In a bottle-top dispenser, the coupling leads reagent from the pump to a hand-turned plug, then to the spout or back to the bottle. Millimetres; reach from the pump's axis, height from the bottle's rim.
- Outlet spigot: Ø10, height 34, reach 34 to 42.5, in front of a hexagon 12 across flats. Through its Ø2.6 mouth, hold a Ø4 ball centred at reach 37.5.
- Return socket: Ø6.41, height 22.5, reach 12.5 to 17.5.
- Plug: Ø9, upright at reach 57.5, ports at heights 22.5 and 37, foot at 11.2; ceiling at 42.8.
- Spout tube: Ø3.2, height 37, from reach 65.
- Spout arm: ribs beyond reach 71.1, over 4 off centre, retain it. Ledges (over 9.1 off centre, reach 30.4 to 39) rise to height 20, then lift it.
- Room inside arm: 10.4 each side, 8.5 at reach 71.
- Apron: ring, bore 13, heights 18 to 20.
- 4 bar; 20% hydrochloric acid, ethanol, 121 °C steam.
- 20,000 a year.

PFA bears the acid, ethanol and steam, and can be moulded with these crossing passages. The plug's bore is cut afterwards, because it seals.

That bore is 8.96 mm, 0.04 under the plug, from height 18 to 42.5, so both ports lie in the tight length. Below, it widens to 9.6 mm to lead the plug in. Spigot and return joints are 0.09 mm tight, and the tube 0.25 mm, so no rings are needed.

A pin 1.0 to 1.2 mm thick passes through the spigot's mouth and ends at reach 39.5, where it holds the ball off its seat.

At 4 bar the spigot pushes the coupling away with 0.4 × 78.5 = 31 N. Two wings behind the arm's ribs take this. Keepers with their underside at height 20 rest on the raised ledges, so the coupling comes off with the arm. A 3.2 mm web ties the pipes to the barrel, and a groove takes the apron.

CAD program (OpenSCAD, mm):

```openscad
// Coupling. Its mouth seats on the hexagon behind the outlet spigot. It seals without rings, on tight lands.

$fn = 96;

WALL = 2;
// running play; interference of the plug (0.75 MPa, 6 N at the lever) and of press fits
PLAY = 0.2;
SNUG = 0.04;
TIGHT = 0.09;
GRIP = 0.25;
PASSAGE = 3;
OUTLET_H = 34;
PORT_FACE = 17.5;
RETURN_H = 22.5;
RETURN_NOSE_D = 6.5;
RETURN_FLOOR = 12.5;
BALL_D = 4;
SAFETY_BALL = 37.5;
SPIGOT_D = 10;
SPIGOT_FROM = 34;
SPIGOT_END = 42.5;
NOSE_D = 1.2;
LIFT = 3.5;
LEDGE_TO = 39;
LEDGE_TOP = 16.5;
PLUG_AT = 57.5;
BARREL_D = 14;
BARREL_LOW = 11.2;
PROW_AT = 64.5;
PROW_R = 7.5;
PLUG_D = 9;
LAND_LOW = 18;
BARREL_TOP = 42.5;
CLIP_D = 12.8;
PORT_H = 37;
PORT_D = 2.5;
WEB = 3.2;
WING_AT = 69;
APRON_TOP = 20;
TUBE_D = 3.2;
TUBE_FROM = 65;
EPS = 0.01;

spigot_floor = SPIGOT_END + 1.5;
front = TUBE_FROM + 9;
nose = RETURN_NOSE_D / 2;
keeper = LEDGE_TOP + LIFT;
spigot = SPIGOT_D / 2;
land = (SPIGOT_D - TIGHT) / 2;
r = BARREL_D / 2;
groove = APRON_TOP - WALL - PLAY;
plug_land = (PLUG_D - SNUG) / 2;

// Places children on an upright axis.
module upright(reach) {
    translate([0, -reach, 0]) children();
}

// Lays children's z axis along the spout.
module level(height) {
    translate([0, 0, height]) rotate([90, 0, 0]) children();
}

// Revolves a half section.
module spin(corners) {
    rotate_extrude() polygon(corners);
}

// A round boss or hole, drafted if it has an end diameter.
module rod(d, start, end, end_d = undef) {
    translate([0, 0, start])
        cylinder(h = end - start, d1 = d, d2 = is_undef(end_d) ? d : end_d);
}

// A flat plate through corners (x, reach), rising from height.
module plate(height, thickness, corners) {
    translate([0, 0, height])
        linear_extrude(thickness) mirror([0, 1]) polygon(corners);
}

module body() {
    // Barrel, with a groove for the apron; inlet, outlet and return
    upright(PLUG_AT)
        spin([[0, BARREL_LOW], [r - 1, BARREL_LOW], [r, BARREL_LOW + 1.5], [r, groove],
              [CLIP_D / 2, groove], [CLIP_D / 2, APRON_TOP], [r, APRON_TOP],
              [r, BARREL_TOP], [0, BARREL_TOP]]);
    level(OUTLET_H)
        spin([[0, SPIGOT_FROM], [7, SPIGOT_FROM], [7, spigot_floor + 1], [0, spigot_floor + 3]]);
    level(PORT_H) rod(7, spigot_floor, front);
    level(RETURN_H)
        spin([[0, RETURN_FLOOR + 1], [nose - 0.4, RETURN_FLOOR + 1], [nose, RETURN_FLOOR + 2.2],
              [nose, PORT_FACE + 1], [3.6, PORT_FACE + 2], [3.6, PLUG_AT], [0, PLUG_AT]]);

    // Web, round prow, braced wings that lie behind the arm's ribs, and keepers that end the arm's lift
    rotate([90, 0, -90])
        linear_extrude(WEB, center = true)
            polygon([[SPIGOT_FROM + 2, RETURN_H], [WING_AT + 1, RETURN_H], [WING_AT + 1, 28],
                     [front, 30.5], [front, PORT_H - 2], [PLUG_AT, PORT_H], [SPIGOT_FROM + 2, PORT_H]]);
    translate([0, 0, APRON_TOP])
        linear_extrude(33 - APRON_TOP) mirror([0, 1])
            intersection() {
                polygon([[-8, WING_AT + 0.2], [0, WING_AT], [8, WING_AT + 0.2], [8, front], [-8, front]]);
                translate([0, PROW_AT]) circle(PROW_R);
            }
    plate(25, 8, [[-8, WING_AT + 0.2], [0, WING_AT], [8, WING_AT + 0.2],
                  [8, WING_AT + WALL], [-8, WING_AT + WALL]]);
    plate(28, WALL, [[-6, PLUG_AT + 2], [6, PLUG_AT + 2], [7.6, WING_AT + 1], [-7.6, WING_AT + 1]]);
    plate(keeper, WALL, [[-10.2, LEDGE_TO - 3], [0, SPIGOT_FROM], [10.2, LEDGE_TO - 3],
                         [10.2, LEDGE_TO], [0, LEDGE_TO + 2], [-10.2, LEDGE_TO]]);
}

module passages() {
    // Plug bore
    upright(PLUG_AT)
        spin([[0, BARREL_LOW - EPS], [PLUG_D / 2 + 0.3, BARREL_LOW - EPS], [PLUG_D / 2 + 0.3, BARREL_LOW],
              [plug_land, LAND_LOW], [plug_land, BARREL_TOP + EPS], [0, BARREL_TOP + EPS]]);
    // Inlet
    level(OUTLET_H)
        spin([[0, SPIGOT_FROM - EPS], [spigot + 0.3, SPIGOT_FROM - EPS], [spigot + 0.3, SPIGOT_FROM],
              [land, SPIGOT_END - 5], [land, spigot_floor], [0, spigot_floor]]);
    // Port, and the flared seat of the tube
    level(PORT_H)
        spin([[0, spigot_floor - EPS], [(PORT_D + 0.25) / 2, spigot_floor - EPS],
              [(PORT_D + 0.25) / 2, spigot_floor], [(PORT_D - 0.05) / 2, PLUG_AT],
              [(PORT_D - 0.1) / 2, PLUG_AT], [(PORT_D + 0.1) / 2, TUBE_FROM],
              [(TUBE_D - GRIP) / 2, TUBE_FROM], [(TUBE_D - GRIP) / 2, front - 3],
              [(TUBE_D + 0.4) / 2, front], [(TUBE_D + 0.4) / 2, front + EPS], [0, front + EPS]]);
    // Return
    level(RETURN_H) rod(PASSAGE + 1.1, RETURN_FLOOR, PLUG_AT, PASSAGE + 0.2);
}

difference() {
    body();
    passages();
}

// The nose in the inlet holds the safety ball open
level(OUTLET_H) {
    rod(NOSE_D - 0.2, SAFETY_BALL + BALL_D / 2, spigot_floor, NOSE_D);
    rod(NOSE_D, spigot_floor - EPS / 10, spigot_floor + 0.5);
}
```
